- Closes the non-return valve that locks a hydraulic gate ram, and lets its oil through to the cylinder.
- It screws into an M14 x 1 hole, 18 mm deep from the cylinder's end face to a shoulder.
- On the shoulder lies the valve seat's rim, 12.6 mm across and 1.5 mm thick. The cap must clamp it.
- A 6 mm ball rests on the seat's 4 mm hole. Its spring, 5.4 mm outside, starts 4 mm above the rim and needs 6 mm of length.
- The piston stops against the end face, so nothing may stand out in its way. Over the cap the piston has a recess, 34 mm across and 1 mm deep, which lets the oil in behind it.
- Flow 1 l/min toward the cylinder and 1.2 l/min back; up to 45 bar pushes the 10 mm seat outward, which is 353 N.
- 20,000 a year. Fitted from the cylinder side.

From the rim to the end face there are 16.5 mm, and I use them all: the cap ends flush and the thread is as long as it can be. For 353 N that is ample. With 0.2 mm of tolerance each on the hole's depth and the cap's length, and 0.1 mm on the rim, the cap could stand out by 0.5 mm at worst, which the piston's 1 mm recess clears.

It is a round part with a fine thread and stepped bores, so it is turned from C360 brass bar, which cuts cleanly.

A plain nose, 12.4 mm across and 1.5 mm long, enters ahead of the thread and presses on the seat's rim. The inner bore is 8 mm wide and 10 mm deep: 4 mm up to where the spring sits on the ball and 6 mm for the spring. Round the ball it leaves 22 mm², more than the 12.6 mm² of the seat's hole. Its floor carries the spring.

A 4 mm hole leads on to the cylinder, where 1.2 l/min flows at 1.6 m/s. A slot across the outer end, 1.5 mm wide and 1.2 mm deep, takes a screwdriver without standing out.

The model, in build123d:

```python
"""Lock valve cap. Z is 0 where the nose meets the seat's rim, and rises to the cylinder's end face."""

from build123d import *

FLANGE_T = 16
PAD_H = 10
CHECK_SPRING = dict(wire=0.3, outer=5.4, active_coils=4, free_length=8, fitted_length=6)  # 0.3 N
SLOT_W, SLOT_DEPTH = 1.5, 1.2  # screwdriver slots
SEAT_BORE = 4
LOCK_SHOULDER = 16
LOCK_D = 14
LOCK_SEAT_RIM = 1.5
LOCK_CAP_NOSE, LOCK_CAP_NOSE_D, LOCK_CAP_BORE = 1.5, 12.4, 8
SPIGOT_L = 8
PAD_TOP = FLANGE_T + PAD_H
SPIGOT_TOP = PAD_TOP + SPIGOT_L
BALL_STACK = 4  # from the seat to the spring's end on the ball
LOCK_CAP_L = SPIGOT_TOP - LOCK_SHOULDER - LOCK_SEAT_RIM
BASE = (Align.CENTER, Align.CENTER, Align.MIN)


def section(points):
    """Half section (radius, z) of a turned shape."""
    return Face(Wire.make_polygon([(r, 0, z) for r, z in points]))


def ring(inner, outer, z0, z1):
    """Half section of a ring, by its diameters."""
    return section([(inner / 2, z0), (outer / 2, z0), (outer / 2, z1), (inner / 2, z1)])


def turned(outside, inside=()):
    """Half section from the outer and inner contours (diameter, z), both with z rising."""
    inside = inside or [(0, outside[0][1]), (0, outside[-1][1])]
    return section([(d / 2, z) for d, z in [*outside, *inside[::-1]]])


def driver_slot(z):
    with Locations((0, 0, z)):
        Box(20, SLOT_W, 2 * SLOT_DEPTH, mode=Mode.SUBTRACT)


LOCK_CAP = [(LOCK_CAP_NOSE_D - 0.6, 0), (LOCK_CAP_NOSE_D, 0.3), (LOCK_CAP_NOSE_D, LOCK_CAP_NOSE), (LOCK_D, LOCK_CAP_NOSE + 0.8), (LOCK_D, LOCK_CAP_L)]
LOCK_CAP_BORE_L = BALL_STACK + CHECK_SPRING["fitted_length"]


def lathe_work(contour, grooves=(), bore=0):
    """Revolves the contour into the part that is being built, and cuts its grooves."""
    revolve(turned(contour, [(bore, contour[0][1]), (bore, contour[-1][1])]), Axis.Z)
    for d, z, w in grooves:
        revolve(ring(d, d + 20, z, z + w), Axis.Z, mode=Mode.SUBTRACT)


with BuildPart() as p:
    lathe_work(LOCK_CAP, bore=SEAT_BORE)
    Cylinder(LOCK_CAP_BORE / 2, LOCK_CAP_BORE_L, align=BASE, mode=Mode.SUBTRACT)
    driver_slot(LOCK_CAP_L)

result = p.part
```
